The feeder's electrics sit in a box whose back, floor and roof are one folded channel. Design the piece that closes each end; it should fit left and right, 1,000 a year.

Take the middle of the channel's height and the inside of its back as datum. The clear height is 233.6 mm. The channel is 1.2 mm sheet, bent to an inside radius of 1.2 mm. The front plane is 93.8 mm forward, where floor and roof turn inwards to 106 mm above and below the middle. The end's outer face lies 26 mm inside the channel's own end, because the mounting ears stay outside.

A lid with a 3 mm foam seal, squeezed to 2, closes the front. Its M5 screws stand 10 mm in from the end's outer face, 83 mm above and below the middle, and need threads here. The barn is wet, and the joint to the channel must be tight.

This piece is an end wall and a sealing face in one, so I fold it once from 1.2 mm 304: a web that closes the channel and a 22 mm flange at the front, turned inwards for the lid's seal.

The web is 233.4 mm high. That leaves 0.1 mm at floor and roof, close enough for a tight TIG seam there and along the back. The flange is 211.6 mm high and ends 0.2 mm short of the channel's own returns, so the seal meets a nearly unbroken frame, and the small gaps are welded too.

Behind the returns, a web that ended level with the bend, 2.4 mm from the front plane, would stop 1.2 mm short of the returns' inner faces and leave an opening of 1.2 x 11 mm at top and bottom, too wide for a sure seam in this sheet. So the web reaches 1.1 mm further forward above and below the flange, to 0.1 mm from the returns, with these front corners rounded by 1.2 mm. A 0.5 mm relief slit at each end of the bend runs 0.5 mm past it, so that the sheet folds cleanly, and is welded shut with the rest.

Sheet this thin holds no M5 thread. Two 6.4 mm holes take clinch nuts, 10 mm from the outer face and 12 mm from the flange's free edge. The web's rear corners are rounded by 1.2 mm to clear the bends of the channel.

The outline is the same above and below the middle, so the piece turned over serves the other end.

The model, in build123d:

```python
"""Control box side."""

from functools import cache
from build123d import *

def pairs(u, vs):
    """Places at plus and minus u, for each v."""
    return [(side * u, v) for v in vs for side in (-1, 1)]


SKIN = 1.2
BULK_Y = -150
BOX_HALF = 225
BOX_Z = (800, 1036)
BOX_DEPTH = 95
BOX_RETURN = 12
BOX_FLANGE = 22
BOX_SCREWS = pairs(BOX_HALF - 10, (BOX_Z[0] + 35, BOX_Z[1] - 35))
X, Y, Z = Vector(1, 0, 0), Vector(0, 1, 0), Vector(0, 0, 1)
VIEWS = {"x": (Plane.YZ, X), "y": (Plane.XZ, Y), "z": (Plane.XY, Z)}
CUT = Mode.SUBTRACT


def outline(*corners):
    """A polygon; a third number rounds that corner."""
    points = [c[:2] for c in corners]
    clockwise = sum(a[0] * b[1] - a[1] * b[0] for a, b in zip(points, points[1:] + points[:1])) < 0
    with BuildSketch() as s:
        Polygon(*(points[::-1] if clockwise else points), align=None)
        for c in corners:
            if len(c) > 2 and c[2]:
                fillet(s.vertices().sort_by_distance((*c[:2], 0))[0], c[2])
    return s.sketch


def discs(d, spots=((0, 0),)):
    with BuildSketch() as s:
        with Locations(*spots):
            Circle(d / 2)
    return s.sketch


def folded(path, t, radii=None):
    """The section of a bent sheet: path runs along one face, the metal lies to its left; inside radii are t unless given."""
    near = [Vector(*p) for p in path]
    ways = [(b - a).normalized() for a, b in zip(near, near[1:])]
    left = [Vector(-w.Y, w.X) for w in ways]
    far = [p + (m + n) * (t / (1 + m.dot(n))) for p, m, n in zip(near, left[:1] + left, left + left[-1:])]
    bends = [(r + t, r) if a.cross(b).Z > 0 else (r, r + t) for a, b, r in zip(ways, ways[1:], radii or [t] * len(path))]
    bends = [(0, 0), *bends, (0, 0)]
    return outline(*[(p.X, p.Y, r[0]) for p, r in zip(near, bends)], *[(p.X, p.Y, r[1]) for p, r in zip(far, bends)][::-1])


def prism(sketch, axis, start, end, mode=Mode.ADD):
    """Extrudes a sketch along x (drawn in y, z), y (in x, z) or z (in x, y)."""
    plane, way = VIEWS[axis]
    extrude(Pos(way * min(start, end)) * plane.location * sketch, amount=abs(end - start), dir=way, mode=mode)


def holes(d, spots, axis, start, end):
    prism(discs(d, spots), axis, start, end, CUT)


def moved(spots, centre):
    return [(u + centre[0], v + centre[1]) for u, v in spots]


BOX_BACK = BULK_Y - SKIN
BOX_FRONT = BULK_Y - BOX_DEPTH


@cache
def make_control_box_side():
    """The right-hand side: z = 0 at half its height, x = 0 in the middle of the box; the inside of the channel's back is at y = -151.2, and the front lies toward -y."""
    half = (BOX_Z[1] - BOX_Z[0]) / 2
    web, flange = half - SKIN - 0.1, half - BOX_RETURN - 0.2
    front, bend, slit = BOX_FRONT + SKIN + 0.1, BOX_FRONT + 2 * SKIN, 0.5  # the web reaches up to the channel's returns; the bend ends behind them
    with BuildPart() as p:
        prism(outline((front, -web, SKIN), (BOX_BACK, -web, SKIN), (BOX_BACK, web, SKIN), (front, web, SKIN)), "x", BOX_HALF - SKIN, BOX_HALF)
        prism(outline((BOX_FRONT, -flange - slit), (bend + slit, -flange - slit), (bend + slit, flange + slit), (BOX_FRONT, flange + slit)), "x", BOX_HALF - SKIN, BOX_HALF, CUT)  # room for the bend, and a relief slit at each end of it
        prism(folded([(BOX_HALF - BOX_FLANGE, BOX_FRONT), (BOX_HALF, BOX_FRONT), (BOX_HALF, BOX_FRONT + 10)], SKIN), "z", -flange, flange)
        holes(6.4, moved(BOX_SCREWS, (0, -BOX_Z[0] - half)), "y", BOX_FRONT, BOX_FRONT + SKIN)
    return p.part


result = make_control_box_side()
```
